- Job: the undriven side of a small robot's upper arm. A servo-driven link on the other side does the lifting; this one keeps the forearm from twisting sideways.
- Shoulder and elbow: an M3 screw at each, 64 mm apart. The part turns on both, through 180°.
- On each screw it has 3.2 mm between a 7 mm nylon washer and a lock nut.
- Load: forearm, claw and payload weigh about 1 N. Pupils also push the arm sideways.
- Every gram here counts against a 20 g payload.
- Runs dry, indoors. 3,000 a year.

Because it turns freely at both ends, this link cannot take lifting torque. It only pulls or pushes along its length, and resists sideways twist. Laser-cut 3 mm acrylic is enough, and leaves 0.2 mm of end play on each screw.

The 3.2 mm holes are the bearings. Even the full 1 N on a 3 mm screw in 3 mm sheet is only 1 / 9 = 0.11 MPa, so bushes would add cost for nothing.

Both ends are round, with 10 mm radius. That leaves 8.4 mm of acrylic round each hole, where a crack would start, and gives the washer a full seat. Between them the sides draw in to a 9.8 mm waist, which saves weight. The sides are arcs that run into the ends without a corner. There is a 3 mm hole at mid-length.

CAD program (CadQuery, mm):

```python
"""Pivot link."""

import cadquery as cq

THIN = 3
M3_HOLE = 3.2
LINK_L = 64
LINK_R = 10
LINK_WAIST = 9.8


def link_blank():
    """Two round ends and a waist of tangent arcs; the shoulder is at the origin."""
    half, mid = LINK_WAIST / 2, LINK_L / 2
    arc = (mid**2 + half**2 - LINK_R**2) / (2 * (LINK_R - half))
    x, y = mid * LINK_R / (arc + LINK_R), (arc + half) * LINK_R / (arc + LINK_R)
    return (
        cq.Workplane("XY")
        .moveTo(x, -y)
        .threePointArc((mid, -half), (LINK_L - x, -y))
        .threePointArc((LINK_L + LINK_R, 0), (LINK_L - x, y))
        .threePointArc((mid, half), (x, y))
        .threePointArc((-LINK_R, 0), (x, -y))
        .close()
        .pushPoints([(mid, 0)])
        .circle(3 / 2)
    )


link = (
    link_blank()
    .pushPoints([(0, 0), (LINK_L, 0)])
    .circle(M3_HOLE / 2)
    .extrude(THIN)
)

result = link
```
